The pawl that holds a wound clock spring turns on this stud. The pawl is 3 mm thick with a 6.5 mm bore, and lies against the outside of a brass plate 2.5 mm thick, which has a 5 mm hole for the stud. From the plate's inner side an M3 × 5 screw with a 0.5 mm washer may be used. The spring's 2.05 N m acts on the ratchet at a radius of 9.4 mm, so the pawl pushes sideways with about 220 N, all the time the spring is wound. A ratchet 22 mm across turns 18.3 mm away, centre to centre. Indoor use; 100 a year.

The screw should not carry 220 N sideways, so the stud has a 4.95 mm spigot that fits the plate's hole and takes the load there. The spigot is 2.3 mm long, 0.2 mm short of the plate, so the screw and washer pull the shoulder down tight.

The pawl turns on a 6.35 mm journal 3.1 mm long, which gives it 0.1 mm of end play. The load acts about 1.55 mm off the plate, 340 N mm. At the weakest place, where the spigot is hollowed by the M3 thread, that makes about 33 MPa, low for steel.

A 9 mm head keeps the pawl on and clears the ratchet by 2.8 mm. It is 2.6 mm thick so that the tapping drill, 6.6 mm deep, still ends 1.4 mm below the top. Free-cutting steel is turned and tapped in one chucking, which keeps spigot and journal in line.

The part in FreeCAD (millimetres):

```python
"""Click stud. Its spigot carries the spring's load into the back plate; a screw from inside only holds it home."""

import FreeCAD as App
import Part
from FreeCAD import Vector

RUN = 0.05  # play of a running fit, and of a pin or bush that is set in retaining compound
SHAKE = 0.1  # end play
LEAD_IN = 0.3
PITCH = {2: 0.4, 2.5: 0.45, 3: 0.5, 5: 0.8}  # ISO metric coarse
PLATE_T = 2.5
SPIGOT_D = 5
RATCHET_T = 3
CLICK_BORE = 6.5
CLICK_HEAD_D = 9
CLICK_HEAD_H = 2.6


def shaft(*steps, start):
    """A stepped shaft along Z from start: steps are (diameter, z of its end). Both ends are chamfered."""
    parts, z = [], start
    for diameter, end in steps:
        parts.append(Part.makeCylinder(diameter / 2, end - z, Vector(0, 0, z)))
        z = end
    body = parts[0].multiFuse(parts[1:]).removeSplitter()
    rims = [e for e in body.Edges if min(abs(e.CenterOfMass.z - start), abs(e.CenterOfMass.z - z)) < 1e-4]
    return body.makeChamfer(LEAD_IN, rims)


def tap(body, size, at, depth):
    """A blind tapped hole, drilled three pitches deeper than its thread."""
    body = body.cut(Part.makeCylinder(size / 2, depth, at))
    return body.cut(Part.makeCylinder((size - PITCH[size]) / 2, depth + 3 * PITCH[size], at))


spigot, neck = PLATE_T - 0.2, RATCHET_T + SHAKE
piece = shaft((SPIGOT_D - RUN, 0), (CLICK_BORE - 3 * RUN, neck), (CLICK_HEAD_D, neck + CLICK_HEAD_H), start=-spigot)
piece = tap(piece, 3, Vector(0, 0, -spigot), 5.1)

result = piece
Part.show(result)
```
